An index plate has 24 holes, and the user closes those he doesn't want. Each hole has its own screw, set from behind with a hexagon key: home is closed, backed out is open. That makes 24,000 screws a year, so each must cost very little.

Depths from the plate's front face:

- hole 7.4 mm wide at the mouth, narrowing to 6 mm at 4.4 and straight on to a depth of 6, then 7 mm; thread M8 × 1 from 8.5 to the rear at 19;
- a fixed ring's lip at 23.5 covers the screw's outer edge, and leaves 2.5 mm free from the screw's centre for the key.

A spring-loaded pin with a 4.3 mm flat end presses with up to 30 N. It must slide across closed holes without catching, and enter open ones by 4 mm. Both settings need a firm stop that can be felt.

At 24,000 a year, cold heading and thread rolling pay. They ask for a form without undercuts and a shallow socket.

The tip is 5.8 mm across and 6 long. Behind it a 6.8 mm neck makes a shoulder that jams on the hole's step at a depth of 6, and this leaves the tip flush with the plate's front. The gap round the tip is far narrower than the pin's 4.3 mm end, so the pin slides over.

The screw is 18 mm long. Backed out, it travels 5.5 mm to the ring's lip, which clears the pin by 1.5, and 3.5 mm of thread is still engaged. The thread covers the last 8 mm.

The socket is 4 mm across flats and 4 deep. Its corners lie 2.3 mm from the centre, inside the space that the lip leaves. 23MnB4 heads well, and is then hardened and blackened.

CAD program (build123d, mm):

```python
"""Masking screw."""

from build123d import *

HOLE_L = 6
MASK_D = 8
MASK_L = 18
MASK_THREAD_L = 8
MASK_TIP_D = 5.8
MASK_NECK_D = 6.8
MASK_SOCKET = 4


def outline(*corners):
    """A face through the corners (x, y), or (x, y, radius) where one is rounded."""
    with BuildSketch() as sketch:
        Polygon(*[c[:2] for c in corners], align=None)
        for x, y, radius in (c for c in corners if len(c) == 3):
            fillet(sketch.vertices().sort_by_distance((x, y, 0))[0], radius)
    return sketch.face()


def section(*corners):
    """The half section of a turned piece, from (diameter, station) corners."""
    return Plane.XZ * outline(*[(c[0] / 2, *c[1:]) for c in corners])


start = MASK_L - MASK_THREAD_L
with BuildPart() as screw:
    revolve(section((0, 0), (MASK_TIP_D - 0.4, 0), (MASK_TIP_D, 0.2), (MASK_TIP_D, HOLE_L), (MASK_NECK_D, HOLE_L), (MASK_NECK_D, start), (MASK_D, start), (MASK_D, MASK_L), (0, MASK_L)), Axis.Z)
    with BuildSketch(Plane.XY.offset(MASK_L)):
        RegularPolygon(MASK_SOCKET / 2, 6, major_radius=False)
    extrude(amount=-MASK_SOCKET, mode=Mode.SUBTRACT)

result = screw.part
```
